- One section of a drone's folding spray boom. Two sections in line make each side, and both are to be the same piece.
- Datum: the shoulder of the fitting at the section's inner end.
- Fittings plug 28 mm into the tube and are made to suit its bore. An M3 cross screw, vertical, sits 17 mm from each shoulder.
- On the inner section the two shoulders are 330 mm apart.
- The outer section's free end has no fitting and no screw, only a ribbed plug pushed 11 mm in.
- Nozzles clip on a 20 mm round over 20 mm of length: centred at 138 mm on the inner section, at 318 mm on the outer.
- Load: 20 N up or down at the boom's tip, 676 mm from the inner section's datum.
- Spray chemicals all day.
- 8,000 a year.

The clips ask for a 20 mm round and the shoulders for 330 mm. On the outer section that length also carries the last clip, with 2 mm to spare, so one piece serves all places.

The wall is left to choose. The worst spot is the first screw hole of the inner section: 20 N x 659 mm = 13.2 N·m. With 1 mm of wall the section modulus is 270 mm³, which gives 49 MPa. The hole lies on top and bottom, where bending is greatest, so I triple that to about 150 MPa. 6061-T6 yields near 275 MPa, and a thicker wall would only add weight far out on the boom. Each section weighs 53 g.

It is drawn tube, sawn and drilled in a jig, with a 3.4 mm cross hole 17 mm from each end. Either end can therefore go inward. At the boom's tip the spare hole stays empty, under the last clip. Matt anodising protects it from the spray.

The model, in build123d:

```python
"""Boom tube."""

import math
from collections import namedtuple
from build123d import *

COARSE = {3: 0.5, 4: 0.7, 5: 0.8}  # ISO 261 pitches
CLEARANCE = {3: 3.4, 4: 4.5, 5: 5.5}  # ISO 273 medium holes
LEAD_IN = 0.5
BOOM_D = 20
BOOM_WALL = 1
BOOM_L = 330
BOOM_SCREW = 17
Hole = namedtuple("Hole", "at along d depth thread ream", defaults=(0, False))  # thread: its tapped depth
CUT = Mode.SUBTRACT


def tan(a):
    return math.tan(math.radians(a))


def turned(points):
    """The solid that a list of (r, z) sweeps about Z."""
    return Solid.revolve(Face(Wire.make_polygon([(r, 0, z) for r, z in points])), 360, Axis.Z)


def drill(holes):
    """Drills, reams and taps the piece in hand."""
    for hole in holes:
        r, core = hole.d / 2, (hole.d - COARSE[hole.d] if hole.thread else hole.d) / 2
        side = [(r, 0), (r, hole.thread), (core, hole.thread)] if 0 < hole.thread < hole.depth else [(r, 0)]
        last = side[-1][0]
        add(Plane(hole.at, z_dir=hole.along) * turned([(0, 0), *side, (last, hole.depth), (0, hole.depth + last * tan(31))]), mode=CUT)


BOOM_TUBE_HOLES = [Hole((BOOM_D / 2, 0, z), (-1, 0, 0), CLEARANCE[3], BOOM_D + 1) for z in (BOOM_SCREW, BOOM_L - BOOM_SCREW)]
d = BOOM_D
wall = BOOM_WALL
length = BOOM_L
holes = BOOM_TUBE_HOLES
lead_in = ()

with BuildPart() as piece:
    with BuildSketch():
        Circle(d / 2)
        Circle(d / 2 - wall, mode=CUT)
    extrude(amount=length)
    for z in lead_in:
        chamfer(piece.edges().filter_by_position(Axis.Z, z - 0.01, z + 0.01).sort_by(SortBy.LENGTH)[-1], LEAD_IN)
    drill(holes)

result = piece.part
```
